Air at 5 bar, 6 at most, lifts this piston to open a small dosing valve; a spring pushes it back with 200 N. Heights are from the shoulder of the stem that it sits on, valve shut.

- Stem: 5.95 mm below the shoulder, M4 above it up to 7.5 mm. It is closely guided and free to turn; a slot across its top end, 1.2 mm wide and deep, takes a screwdriver.
- Barrel: 32 mm bore from 1 mm below the shoulder; under that a recess 20 mm across and 3 mm deep, where the air comes in.
- Seal: FKM O-ring, 28.5 x 2 mm.
- Above: a fixed stop, 15 mm across, at 8.5 mm. The spring stands round it, 16.4 mm inside and 22 mm outside.

The lift must be 0.5 mm. Metal must not rub on the barrel's wall. The piston is fitted from above, down inside the barrel. 120 a year, for three valves in each of 40 machines.

The stop is at 8.5 mm and the lift 0.5 mm, so the piston is 8 mm thick. At 5 bar the bore less the stem gives 0.5 x 776 = 388 N, almost twice the spring.

To keep metal off the barrel, the stem does the centring. A spigot below, 10 mm across and 2 mm long, has a 6 mm socket that fits over the stem's 5.95 mm shank. The piston is 31.7 mm across, which leaves 0.15 mm all round, and only the O-ring touches the wall. The groove is 28.6 mm across and 2.7 mm wide; it squeezes the ring from 2 to 1.7 mm, 15%.

Outside, groove, socket and M4 thread are turned in one chucking, so they run true. 6061-T6 is enough, as the spring's force goes into the stem's shoulder and not the thread.

Two 3 mm holes in the top, 11 mm apart, take a hollow pin spanner down the barrel. A screwdriver with a 3 mm blade goes through it and the open M4 thread, and holds the stem by its slot. The outer edges have 0.4 mm chamfers.

The model, in OpenSCAD:

```openscad
// Valve piston.

$fn = 96;
eps = 0.01;

SIDES = [-1, 1];
SPIGOT_L = 2;
SPIGOT_D = 10;
PISTON_D = 31.7;
PISTON_T = 8;
GUIDE_D = 6;
BORE_D = 4;
PISTON_GROOVE = 28.6;
GROOVE_W = 2.7;
LEAD_IN = 0.4;
PISTON_PINS = [for (side = SIDES) [side * 5.5, 0, PISTON_T]];

// Of a 118 degree drill.
function point_length(d) = d / 2 / tan(59);

// A blind drilling down from the origin that ends in the drill's point.
module passage(d, depth) {
    rotate_extrude()
        polygon([
            [0, -depth - point_length(d)],
            [d / 2, -depth],
            [d / 2, eps],
            [0, eps]
        ]);
}

// A profile of [diameter, z] revolved about z.
module turned(profile) {
    rotate_extrude()
        polygon([for (p = profile) [p[0] / 2, p[1]]]);
}

module piston() {
    difference() {
        turned([
            [0, -SPIGOT_L],
            [SPIGOT_D, -SPIGOT_L],
            [SPIGOT_D, 0],
            [PISTON_D - 2 * LEAD_IN, 0],
            [PISTON_D, LEAD_IN],
            [PISTON_D, PISTON_T / 2 - GROOVE_W / 2],
            [PISTON_GROOVE, PISTON_T / 2 - GROOVE_W / 2],
            [PISTON_GROOVE, PISTON_T / 2 + GROOVE_W / 2],
            [PISTON_D, PISTON_T / 2 + GROOVE_W / 2],
            [PISTON_D, PISTON_T - LEAD_IN],
            [PISTON_D - 2 * LEAD_IN, PISTON_T],
            [0, PISTON_T]
        ]);

        // centres it on the ground stem, so that only its ring touches the barrel
        translate([0, 0, -SPIGOT_L - eps])
            cylinder(d = GUIDE_D, h = SPIGOT_L + eps);

        translate([0, 0, -SPIGOT_L - 1])
            cylinder(d = BORE_D, h = SPIGOT_L + PISTON_T + 2);

        for (pin = PISTON_PINS)
            translate(pin)
                passage(3, 3);  // for a pin spanner
    }
}

piston();
```
